Beside each drive wheel of a delivery robot, the sheet side cover needs something to be screwed to. Please design that support. Take x from the wheel's axle, z from the floor and y from the vehicle's centreline.

The support stands on a steel floor plate whose top is at z = 33 and whose edge is at y = 269. The cover is 2 mm thick with its inner face at y = 270. It has 4.5 mm holes for M4 screws at x = ±105, z = 70 and 110. Its wheel opening ends at x = ±94, and the tyre reaches x = ±90. A wheel cap hides everything within 118 mm of the axle.

Expect a knock of 100 N on the cover at the upper screw. The area is dry, with floor dust. Yearly need: 600, one on each side of each wheel.

The space beside the tyre is narrow, and the load is only a knock on a cover. An upright strip is enough: 20 mm wide, 5 mm thick and 87 mm tall, laser-cut from S235 and welded to the floor plate.

At x = 105 the strip starts at 95, so it stays out of the wheel opening and 5 mm from the tyre. It ends 10 mm above the upper screw.

A 100 N push at the upper screw acts 77 mm above the weld. That gives 7.7 N m on a section of 83 mm³, or about 92 MPa, well below the 235 MPa yield.

The two holes take M4 threads directly in the 5 mm plate, so there is no loose nut behind the cover. The strip is symmetrical, and one piece fits all four places.

The part in FreeCAD (millimetres):

```python
"""Cover post. Stands beside the wheel; the wheel cap hides its screws.
It is drawn lying down: x runs from the strip's middle, y is the height above the floor, and z runs through the thickness toward the cover."""

import FreeCAD as App
import Part
from FreeCAD import Vector

FLOOR_Z = 28
FLOOR_T = 5
FLOOR_TOP = FLOOR_Z + FLOOR_T
PLATE_T = 5
COVER_POST_W = 20
COVER_SCREW_Z = (70, 110)


def holes(points, d):
    return [Part.makeCylinder(d / 2, PLATE_T, Vector(x, y, 0)) for x, y in points]


post = Part.makeBox(
    COVER_POST_W,
    COVER_SCREW_Z[1] + 10 - FLOOR_TOP,
    PLATE_T,
    Vector(-COVER_POST_W / 2, FLOOR_TOP, 0),
)
post = post.cut(holes([(0, z) for z in COVER_SCREW_Z], 4))

result = post
Part.show(result)
```
